- Four insulated leads, each 0.8 mm across, pass from a padlock's damp motor room to its dry circuit board. This part seals them where they cross the wall.
- Datum: the axis of the hole in the wall, at the motor side's face.
- The wall is zinc, 1.5 mm thick at the hole, which is 6.2 to 6.3 mm across.
- On the board's side the hole opens into a shallow recess 10.2 mm across.
- It is fitted from the motor's side with the leads already in it, and must stay put when they are tugged during assembly.
- Moist air and drips, -30 to +60 °C.
- 50,000 a year.

The seal has to close on the wall and on four wires at once, so I let the wall do the squeezing. The waist is 6.6 mm across in a hole of about 6.2 mm, and that pressure closes the four 0.8 mm holes onto their leads. They sit on a 1.8 mm square, which leaves 1 mm of rubber between neighbours.

Silicone stays soft in the cold. It is compression moulded, and the bead is low enough to strip out of the mould.

A flange 8.8 mm across stops the part on the motor's side. The bead, 7.4 mm across, snaps out behind the wall and holds against a tug; a tapered nose leads it through. The waist is 1.6 mm long for the 1.5 mm wall, so the bead can open fully.

The model, in OpenSCAD:

```openscad
// Grommet.

$fn = 96;

GROMMET_D = 6.2;
GROMMET_T = 1.5;
WIRE_D = 0.8;
WIRE_SPREAD = 1.8;

r = GROMMET_D / 2;
neck = -GROMMET_T - 0.1;  // the waist is squeezed in the partition, which closes the holes on the wires
top = 1.2;
bottom = neck - 1.3;
eps = 0.01;

module grommet() {
    difference() {
        rotate_extrude()
            polygon([
                [0, top], [r + 1.3, top], [r + 1.3, 0], [r + 0.2, 0], [r + 0.2, neck], [r + 0.6, neck], [r + 0.6, neck - 0.3],
                [r - 0.2, bottom], [0, bottom]
            ]);

        for (x = [-1, 1], y = [-1, 1])
            translate([x * WIRE_SPREAD / 2, y * WIRE_SPREAD / 2, bottom - eps])
                cylinder(d = WIRE_D, h = top - bottom + 2 * eps);
    }
}

grommet();
```
